Please design the holder for the steering limit switches, four a year.

It stands on a flat arm; take z from the arm's top face and y from its centreline. A half-round flag of 49 mm radius and 2 mm thick, whose straight edges trip the switches, turns on an axis 18 mm inboard of the switch line, with its top at z = 5. The switches are M8 x 1, threaded over 50 mm, and look down on the flag from z = 6. They stand at y = ±10, and on rear wheels also at y = ±39.6. Their gap must be adjustable, since it trims the trip angle.

The arm offers M6 threads at y = ±60 on the switch line, and 3 mm pins 8.5 mm outboard of them. There is no load beyond the cables' pull, but the position must hold through knocks and dust.

The switches must stay put to a fraction of a millimetre, so this is a solid portal, milled from 6061-T6. A bent strip would spring when knocked and give little thread.

The opening is 100 mm wide. At the bridge's inboard face the flag sweeps 97.4 mm, so it passes with about 1.3 mm each side. Above the 30 mm high opening lies a 15 mm beam, tapped for the switches: turning one sets its gap, and a nut on top locks it. The whole is 45 mm high, so the 50 mm switches still stand 11 mm out of the top for the nut.

Each 20 mm leg takes an M6 screw with its head sunk 7 mm, and a 3 mm pin fixes its place, so the angle survives removal. All four bridges have all four switch holes; front wheels leave two empty. That keeps one set-up and one spare.

CAD program (FreeCAD, mm):

```python
"""Bridge."""

import math
import FreeCAD as App
import Part
from FreeCAD import Vector

STEER_TRIP = 58.5
LOW_BOX_TRIP = 22  # degrees: the rear wheels' steering stops here while the electronics box between them is low; the tyre would meet the box at 26
CLEAR = {3: 3.4, 4: 4.5, 5: 5.5, 6: 6.6, 8: 9, 10: 10.5}
STEER_X = 235
BRIDGE_X, BRIDGE, BRIDGE_WINDOW, BRIDGE_SCREW_Y, BRIDGE_HEAD = 253, (25, 140, 45), (100, 30, 9), 60, 7
SMALL_PIN, SMALL_PIN_HOLE, BRIDGE_PINS = (3, 10), 6, ((8.5, 60), (8.5, -60))  # spring pins locate the bridge on the arm
SWITCH_Y = 10
FLAG_EDGE = STEER_TRIP + math.degrees(math.atan2(SWITCH_Y, BRIDGE_X - STEER_X))  # from +x
LOW_BOX_SWITCH_Y = round((BRIDGE_X - STEER_X) * math.tan(math.radians(FLAG_EDGE - LOW_BOX_TRIP)), 1)  # a second pair, for the rear wheels
SWITCH_HOLES = [(0, side * y) for y in (SWITCH_Y, LOW_BOX_SWITCH_Y) for side in (1, -1)]


def rounded_block(width, height, radius):
    """A block as thick as the bridge, with its two upper edges along x rounded."""
    block = Part.makeBox(BRIDGE[0], width, height, Vector(-BRIDGE[0] / 2, -width / 2, 0))
    edges = [e for e in block.Edges if e.BoundBox.ZMin > height - 0.01 and e.BoundBox.YLength < 0.01]
    return block.makeFillet(radius, edges)


bridge = rounded_block(BRIDGE[1], BRIDGE[2], 3).cut(rounded_block(*BRIDGE_WINDOW))

holes = []
for y in (BRIDGE_SCREW_Y, -BRIDGE_SCREW_Y):
    holes.append(Part.makeCylinder(CLEAR[6] / 2, BRIDGE[2] + 2, Vector(0, y, -1)))
    holes.append(Part.makeCylinder(5.5, BRIDGE_HEAD + 1, Vector(0, y, BRIDGE[2] - BRIDGE_HEAD)))
for x, y in SWITCH_HOLES:
    holes.append(Part.makeCylinder(4, BRIDGE[2] + 2, Vector(x, y, -1)))
for x, y in BRIDGE_PINS:
    holes.append(Part.makeCylinder(SMALL_PIN[0] / 2, SMALL_PIN_HOLE, Vector(x, y, 0)))
for hole in holes:
    bridge = bridge.cut(hole)

result = bridge.removeSplitter()
Part.show(result)
```
